Under a robot's head lies the drive that nods it, a round case of 60 mm diameter and 58 mm length, lying sideways. This part hides it and keeps turf fibres and fingers off. From the centre of the case, a fixed wall stands 29 mm to the left, the head's moving arm turns 29 mm to the right, and a flat seat lies 31 mm below. A cable hood 22 mm wide sticks out at the back, over the 18.8 mm next to the left wall. The head's rim sweeps round, so stay within 40 mm of the axis. The part carries no load but has to survive falls. 200 a year.

The walls at both ends can hold the cover, so it is a plain sleeve that slides over the case and needs no screws. It is 57.4 mm long, 0.3 mm short of each wall, so the moving arm can't jam on it. Nothing fixes it lengthwise, so it can slide over and brush the arm, which does no harm as only its own small weight presses. Outside it is 64 mm and inside 60.5 mm, a wall of 1.75 mm with a quarter of a millimetre of play round the case.

Below, the sleeve runs out into a flat foot 36 mm wide, 0.2 mm above the seat, which keeps it from turning. An 18 mm slot there removes the strip that would be only half a millimetre thick. A window 23.4 mm wide, open at the left end, lets the sleeve pass the hood. PA12 is sintered, as one small cover a robot doesn't justify a mould.

The model, in OpenSCAD:

```openscad
/* Neck cover. A smooth sleeve over the drive's case, shut in between the fixed wall and the head's moving arm; its foot stands on the seat. The origin is the case's centre, with x to the left, y to the back and z up. */

$fn = 180;

GAP = 0.3;
CASE_D = 60;
CASE_LENGTH = 58;
HOOD_W = 22;
HOOD_TAB = [6.5, 2];
HOOD_SCREW_AT = 15.5;
TILT_FACE = 29;
NECK_COVER_D = 64;
FOOT_W = 36;
CHAMFER = 0.8;
eps = 0.01;

// What a cover leaves open for a hood, across the module and from its back.
play = 0.7;
window = HOOD_W / 2 + play;
reach = HOOD_SCREW_AT + HOOD_TAB[0] / 2 + play;

foot = -CASE_D / 2 - 0.8;
length = CASE_LENGTH - 2 * GAP;

// Sketch plane (y, z); it extrudes toward +x.
module at_x(x) {
    translate([x, 0, 0]) rotate([90, 0, 90]) children();
}

// Sketch plane (x, z); it extrudes toward -y.
module at_y(y) {
    translate([0, y, 0]) rotate([90, 0, 0]) children();
}

module rectangle(x0, x1, y0, y1, r) {
    translate([x0 + r, y0 + r])
        offset(r = r) square([x1 - x0 - 2 * r, y1 - y0 - 2 * r]);
}

// The round sleeve with flanks that run tangentially through the foot's corners and on below it.
module sleeve_outline() {
    r = NECK_COVER_D / 2;
    corner = [-FOOT_W / 2, foot];
    a = atan2(corner[1], corner[0]) - acos(r / norm(corner));
    flank = 20;
    x = r * cos(a) - flank * sin(a);
    y = r * sin(a) + flank * cos(a);
    hull() {
        circle(r);
        polygon([[x, y], [-x, y], [0, 0]]);
    }
}

// One chamfered end; every side of the outline moves in by the chamfer.
module sleeve_end() {
    linear_extrude(CHAMFER, scale = 1 - 2 * CHAMFER / NECK_COVER_D)
        sleeve_outline();
}

difference() {
    hull() {
        at_x(GAP - TILT_FACE + CHAMFER) mirror([0, 0, 1]) sleeve_end();
        at_x(GAP - TILT_FACE + length - CHAMFER) sleeve_end();
    }

    // flat foot
    translate([-CASE_LENGTH, -CASE_D, foot - 20])
        cube([2 * CASE_LENGTH, 2 * CASE_D, 20]);

    // room for the case and its seat
    at_x(-TILT_FACE) linear_extrude(CASE_LENGTH) {
        circle(d = CASE_D + 0.5);
        translate([-9, foot - eps]) square([18, -foot + eps]);
    }

    // hood window
    at_y(CASE_D) linear_extrude(CASE_D)
        rectangle(TILT_FACE - reach, CASE_LENGTH, -window, window, 2);
}
```
